On a robot's turning head, a 3.7 g infrared rangefinder needs support at its outer ear, while glue holds the inner one. One support is wanted a year, and it should let a member correct the sensor's aim by hand. It starts in a 2.2 mm hole in a 1.6 mm circuit board. From that hole at the board's top face, the centre of the ear's 3.2 mm hole, on the ear's back face, lies 20.7 mm up, 9.2 mm outward and 1.9 mm forward. The ear is 1.5 mm thick and faces 7° outward from straight ahead. A careless finger may press on it with 1 N.

Copper wire of 2 mm solders straight into the board and stays soft enough to bend when the sensor needs aiming. A 1 N push at the ear gives about 21 N mm at the board, or 21 / 0.785 ≈ 27 MPa, so a light knock should not shift it.

The wire stands upright for its first 6 mm above the board, which keeps the solder joint clear of the bend. It then slants outward, about 32° from vertical, to a point behind the ear, and turns forward along the sensor's own 7° direction. Both bends have a 3 mm radius.

The forward end runs 5.5 mm past the front of the ear, so the sensor cannot slip off while the glue sets. I set the wire against the top of the 3.2 mm hole: the ear hangs on it and its height is fixed without measuring. At the foot, 3 mm goes into the board and leaves 1.4 mm below for solder.

The model, in FreeCAD:

```python
"""Left eye wire. +x is outward, -y forward and +z up.

The origin is on the head's turning axis, 55.7 mm below the board's top face; the wire's hole in the board is at x = 32.1, y = -25.9.
"""

import math
import FreeCAD as App
import Part
from FreeCAD import Vector

HORN_FACE = 42.5
THICK_TAPE_T = 2
WIRE_D, WIRE_BEND_R, WIRE_CHAMFER = 2, 3, 0.3
BOARD_T = 1.6
PIN_TAIL = 3
SPACER_H = 8
BASE_TOP = SPACER_H + BOARD_T
NECK_SERVO_BOTTOM = BASE_TOP + HORN_FACE
HEAD_BOARD_Z = NECK_SERVO_BOTTOM + THICK_TAPE_T
HEAD_TOP = HEAD_BOARD_Z + BOARD_T
EYE_AT, EYE_DROOP, EYE_TURN = (23, -30, 78), 5, 7
EAR_PITCH = 37
EAR_HOLE = 3.2
EYE_WIRE_X = 32
EYE_WIRE_RISE = 7
EYE_WIRE_HOOK = 7


def eye_place(side):
    turn = App.Rotation(Vector(0, 0, 1), side * EYE_TURN)
    droop = App.Rotation(Vector(0, 1, 0), side * EYE_DROOP)
    return App.Placement(Vector(side * EYE_AT[0], *EYE_AT[1:]), turn * droop)


def eye_wire_corners(side):
    """Up from the board, slanting out behind the outer ear, and forward through it."""
    turn = App.Rotation(Vector(0, 0, 1), side * EYE_TURN)
    outward, back = turn.multVec(Vector(side, 0, 0)), turn.multVec(Vector(0, 1, 0))
    top = eye_place(side).multVec(Vector(side * EAR_PITCH / 2, WIRE_BEND_R, (EAR_HOLE - WIRE_D) / 2))
    foot = top - outward * (abs(top.x) - EYE_WIRE_X)
    return [Vector(foot.x, foot.y, HEAD_TOP - PIN_TAIL), Vector(foot.x, foot.y, HEAD_TOP + EYE_WIRE_RISE), top, top - back * (WIRE_BEND_R + EYE_WIRE_HOOK)]


def rounded_path(corners, radius):
    """Straights (start, None, end) and bends (start, middle, end) along a row of corners."""
    here, parts = corners[0], []
    for before, corner, after in zip(corners, corners[1:], corners[2:]):
        way_in, way_out = (corner - before).normalize(), (after - corner).normalize()
        half = way_in.getAngle(way_out) / 2
        start, end = corner - way_in * (radius * math.tan(half)), corner + way_out * (radius * math.tan(half))
        middle = corner + (way_out - way_in).normalize() * (radius * (1 / math.cos(half) - 1))
        parts += [(here, None, start), (start, middle, end)]
        here = end
    return [*parts, (here, None, corners[-1])]


corners = eye_wire_corners(1)
point = WIRE_CHAMFER

path = Part.Wire([
    Part.LineSegment(start, end).toShape() if middle is None else Part.Arc(start, middle, end).toShape()
    for start, middle, end in rounded_path(corners, WIRE_BEND_R)
])
profile = Part.Wire([Part.makeCircle(WIRE_D / 2, corners[0], corners[1] - corners[0])])
wire = path.makePipeShell([profile], True, False)
end_edges = [e for f in wire.Faces if isinstance(f.Surface, Part.Plane) for e in f.Edges]
wire = wire.makeChamfer(point, end_edges)

result = wire
Part.show(result)
```
